The stem carries a vacuum gate's holder through a bellows and is rocked by a block on its tail. Datum: the block's front face, plus toward the gate.

- Block: 30 mm bore from 0 to -33. Two M10 cone-point screws (90°) enter from opposite sides at -11.3.
- A collar, 30 mm bore, lies on the block from 0 to +6 and must be clamped there. Its O-ring seals on the stem.
- Bellows above the collar: 35 mm inside.
- Holder: underside at +139, 28 mm thick, with a 16 mm socket 5.5 mm deep, welded on.
- A spring, 15 mm outside and 70 mm long, pushes the stem from a seat at -46. The seat advances to -34.
- The stem rocks up to 1.5° about +16; the spring's seat stays on the centre line.
- Worst load: 2,300 N sideways at +173.
- Vacuum to 1e-7 mbar at 90 °C above the collar.

Quantity: 600 a year.

Bending sets the diameter. At the block's face the moment is 2,300 N x 173 mm = 398 N m. A 30 mm stem with a 16 mm bore has 2,436 mm³ there, so it sees 163 MPa, below the 205 or so of 304. The steel also welds to the holder and electropolishes for vacuum.

The stem is turned, with two flats milled near the holder. The back flat trims it flush with the holder.

A 34 mm shoulder, as wide as the bellows allows, clamps the collar. Two 90° dimples sit 0.3 mm in front of the screws' axes, so tightening the screws draws the stem back onto collar and block. They also fix its angle.

The spring bore is 57 mm deep. Its first 25 mm open to 18 mm, because the tail swings 1.3 mm past the spring.

The tail has a lead-in for the O-ring, 2 mm long and 1 mm deep. A 15.95 mm spigot centres the holder for welding.

The model, in CadQuery:

```python
"""Stem. Z runs toward the gate from the tail's end, 33 mm behind the block's front face.
Names that end in _X are stations along the valve, on which the block's front face lies at -89."""

import cadquery as cq

EDGE = 0.5
FIT = 0.05
LIFT = 55
AXLE_X = -139
PLATE_T = 7
LIP = 1
BELLOWS_SHUT = 20
BELLOWS_L = BELLOWS_SHUT + LIFT
COLLAR_X = -PLATE_T - LIP - BELLOWS_L
HOLDER_X = 50
HOLDER_T = 28
STEM_D, BLEND = 30, 1.5
STEM_FLATS = [(1, 12.5, 3), (-1, HOLDER_T / 2, 20)]  # gate side and back: height at the holder, slope
SPIGOT_D = 16
SPIGOT_L = 5
VENT_D = 3
SHOULDER_D, SHOULDER_L, SHOULDER_TAPER = 34, 2, 5  # clamps the bellows collar
TAIL_X, TAIL_D, TAIL_FIT = -122, 30, 0.02
DIMPLE_X = -100
DIMPLE_D = 9
STEM_L = HOLDER_X - TAIL_X
HUB_FRONT = 4
SPRING_L = 70
SPRING_BORE = 16
SPRING_MOUTH = (18, 25)  # room for the spring when the stem tilts
SPRING_X = AXLE_X + HUB_FRONT


def disc(d, z, length):
    return cq.Workplane("XY", origin=(0, 0, z)).circle(d / 2).extrude(length)


r, tail, shoulder = STEM_D / 2, (TAIL_D - TAIL_FIT) / 2, COLLAR_X - TAIL_X
stem = (
    cq.Workplane("XZ")
    .moveTo(r + BLEND, STEM_L)
    .lineTo(0, STEM_L)
    .lineTo(0, 0)
    .lineTo(tail - 1, 0)
    .lineTo(tail, 2)
    .lineTo(tail, shoulder)
    .lineTo(SHOULDER_D / 2, shoulder)
    .lineTo(SHOULDER_D / 2, shoulder + SHOULDER_L)
    .lineTo(r, shoulder + SHOULDER_L + SHOULDER_TAPER)
    .lineTo(r, STEM_L - EDGE - BLEND)
    .tangentArcPoint((BLEND, BLEND), relative=True)
    .close()
    .revolve(360, (0, 0, 0), (0, 1, 0))
)
for s, height, slope in STEM_FLATS:
    stem = stem.cut(
        cq.Workplane("XY")
        .box(STEM_D, STEM_D, STEM_L)
        .translate((0, s * STEM_D / 2, 0))
        .rotate((0, 0, 0), (1, 0, 0), s * slope)
        .translate((0, s * height, STEM_L))
    )
stem = (
    stem.union(disc(SPIGOT_D - FIT, STEM_L, SPIGOT_L))
    .cut(disc(SPRING_BORE, 0, SPRING_X + SPRING_L - TAIL_X))
    .cut(disc(SPRING_MOUTH[0], 0, SPRING_MOUTH[1]))
)
for plane, x in (("YZ", r), ("ZY", -r)):
    stem = (
        stem.copyWorkplane(cq.Workplane(plane, origin=(x, 0, DIMPLE_X - TAIL_X)))
        .pushPoints([(0, 0)])
        .cskHole(VENT_D, DIMPLE_D, 90, depth=r / 2)
    )

result = stem
```
